One of two upright side plates, 28 mm apart, that carry a drone's spray lance; 120 a year, in spray. In mm forward and up from the lance's pivot, it holds a 12 × 21 × 5 bearing at (0, 0), a servo by M3 at (14.65, ±5) and (-34.85, ±5), a circuit board by M3 at (-29, 66) and (-69, 66), a valve block with M3 threads at (-66, -14) and (-46, 1), and the ends of a 6 mm stop pin at (-17.1, 13.8) and a 4 mm spring pin at (-14, -66), each reaching 4 mm in. M3 screws enter its edges from above at -66 and -32 (height 95) and at -83 and -15 (height 30), and from below at -67 and 3 (height -29); a stalled servo puts 115 N on its end of the stop pin, and the spring 39 N on the other.

Bearing, servo and pins must stay in line, so one metal plate holds them all. I laser-cut it from 6 mm 6061, then bore and tap it. Six millimetres leaves 1.5 mm beside each M3 thread in the edges, and takes the 5 mm bearing against a 1 mm lip with an 18 mm opening. The seat is 20.99 mm, for a light press. The pin holes are blind, 4.2 mm deep, so the pins are trapped between the two plates without clips. A narrow tongue runs down to the spring pin, 66 mm below the pivot, and the edge steps out at height 30 to form the upper shoulders. Three rounded windows save weight. Servo and board screw into threads in the plate; the valve's screws pass through 3.4 mm holes.

CAD program (build123d, mm):

```python
"""Left cheek: the left one of the two side plates. x is to the right, y forward, z up.
The lance's pivot is at y = 54, z = -161; the plate lies from x = -20 to its inner face at x = -14."""

import math
from build123d import *

CUT = Mode.SUBTRACT
SIDES = (1, -1)


def both(*spots):
    """Each spot and its twin with the first coordinate reversed."""
    return [(side * s[0], *s[1:]) for s in spots for side in SIDES]


def polar(radius, angle, about=(0, 0)):
    return about[0] + radius * math.cos(math.radians(angle)), about[1] + radius * math.sin(math.radians(angle))


WALL = 2
TIGHT = 0.01
M3_FREE = 3.4
BEARING_W = 5
NECK_TOP = -66
NECK_END = -129
CHEEK_X, CHEEK_T, CHEEK_TOP_SCREWS, CHEEK_LID_SCREWS = 14, 6, (-12, 22), (-29, 39)
CHEEK_UNDER = -190
CHEEK_TUB_SCREWS = (-13, 57)
PIVOT_Y = 54
PIVOT_Z = -161
YOKE_BEARING_D = 21
SERVO_HOLES = [(y, z) for y in (14.65, -34.85) for z in (5, -5)]
STOP_AT = polar(22, 141)
STOP_HOLE = 6.1
STOP_DEEP = 4.2
ANCHOR_HOLE = 4.1
SPRING_ANCHOR = (-14, -66)
VALVE_SCREWS = [(-12, -175), (8, -160)]
PAYLOAD_AT = (-24, 5, -95)
PAYLOAD_HOLES = both((20, 0))


def outline(corners, r=0):
    """A face through corners (x, y) or (x, y, radius)."""
    arcs = []
    for before, here, after in zip([corners[-1], *corners], corners, [*corners[1:], corners[0]]):
        p, radius = Vector(*here[:2]), here[2] if len(here) > 2 else r
        a, b = (Vector(*before[:2]) - p).normalized(), (Vector(*after[:2]) - p).normalized()
        half = math.radians(a.get_angle(b)) / 2
        arcs.append([p + a * (radius / math.tan(half)), p + (a + b).normalized() * (radius / math.sin(half) - radius), p + b * (radius / math.tan(half))] if radius else [p])
    edges = []
    for arc, following in zip(arcs, [*arcs[1:], arcs[0]]):
        if len(arc) > 1:
            edges.append(Edge.make_three_point_arc(*arc))
        if (following[0] - arc[-1]).length > 1e-6:
            edges.append(Edge.make_line(arc[-1], following[0]))
    return Face(Wire(edges))


def box_corners(x0, x1, y0, y1):
    return [(x0, y0), (x1, y0), (x1, y1), (x0, y1)]


def prism(corners, z0, z1, r=0, mode=Mode.ADD, on=Plane.XY):
    extrude(on.offset(z0) * outline(corners, r), amount=z1 - z0, dir=on.z_dir, mode=mode)


def slab(x0, x1, y0, y1, z0, z1, r=0, mode=Mode.ADD, on=Plane.XY):
    prism(box_corners(x0, x1, y0, y1), z0, z1, r, mode, on)


def bosses(spots, d, z0, z1, mode=Mode.ADD, on=Plane.XY):
    """A pattern of round bosses."""
    extrude([on.offset(z0) * (Pos(x, y) * Face(Wire.make_circle(d / 2))) for x, y in spots], amount=z1 - z0, dir=on.z_dir, mode=mode)


def holes(spots, d, z0, z1, on=Plane.XY):
    bosses(spots, d, z0, z1, CUT, on)


def tapped(spots, d, pitch, mouth, depth, on=Plane.XY):
    """Blind tapped holes from mouth; the tap drill goes three pitches deeper."""
    holes(spots, d, *sorted((mouth, mouth + depth)), on)
    holes(spots, d - pitch, *sorted((mouth, mouth + depth + math.copysign(3 * pitch, depth))), on)


ACROSS = Plane.YZ  # sketch in (y, z), depth along x


def shifted(spots, x, y):
    return [(x + a, y + b) for a, b in spots]


CHEEK_MID = CHEEK_X + CHEEK_T / 2
LID_UNDER = NECK_END - WALL
ANCHOR_Y, ANCHOR_Z = shifted([SPRING_ANCHOR], PIVOT_Y, PIVOT_Z)[0]
CHEEK_PLAN = [(-20, NECK_TOP), (-20, LID_UNDER, 3.5), (-34, LID_UNDER), (-34, -143, 3), (-18, -153, 6), (-18, CHEEK_UNDER, 2), (ANCHOR_Y - 5, CHEEK_UNDER, 3.5), (ANCHOR_Y - 5, ANCHOR_Z - 5, 4),
              (ANCHOR_Y + 5, ANCHOR_Z - 5, 4), (ANCHOR_Y + 5, CHEEK_UNDER, 3.5), (64, CHEEK_UNDER, 5), (73, -176, 6), (73, -148, 6), (46, LID_UNDER), (30, LID_UNDER, 3.5), (30, NECK_TOP)]
BOARD_STUDS = [(PAYLOAD_AT[1] + y, PAYLOAD_AT[2]) for y, _ in PAYLOAD_HOLES]
side = -1
taps = shifted(SERVO_HOLES, PIVOT_Y, PIVOT_Z) + BOARD_STUDS

inner, outer = sorted((side * CHEEK_X, side * (CHEEK_X + CHEEK_T)))
with BuildPart() as plate:
    prism(CHEEK_PLAN, inner, outer, on=ACROSS)
    slab(-9, 19, -128, -80, inner, outer, 6, CUT, ACROSS)
    slab(-11, 26, -150, -134, inner, outer, 6, CUT, ACROSS)
    slab(-6, 34, -184, -171, inner, outer, 6, CUT, ACROSS)
    holes([(PIVOT_Y, PIVOT_Z)], 18, inner, outer, ACROSS)
    holes([(PIVOT_Y, PIVOT_Z)], YOKE_BEARING_D - TIGHT, *sorted((side * CHEEK_X, side * (CHEEK_X + BEARING_W))), ACROSS)
    for spot, d in ((STOP_AT, STOP_HOLE), (SPRING_ANCHOR, ANCHOR_HOLE)):
        holes(shifted([spot], PIVOT_Y, PIVOT_Z), d, *sorted((side * CHEEK_X, side * (CHEEK_X + STOP_DEEP))), ACROSS)
    holes(VALVE_SCREWS, M3_FREE, inner, outer, ACROSS)
    holes(taps, 3, inner, outer, ACROSS)
    tapped([(side * CHEEK_MID, y) for y in CHEEK_TOP_SCREWS], 3, 0.5, NECK_TOP, -7)
    tapped([(side * CHEEK_MID, y) for y in CHEEK_LID_SCREWS], 3, 0.5, LID_UNDER, -7)
    tapped([(side * CHEEK_MID, y) for y in CHEEK_TUB_SCREWS], 3, 0.5, CHEEK_UNDER, 7)

result = plate.part
```
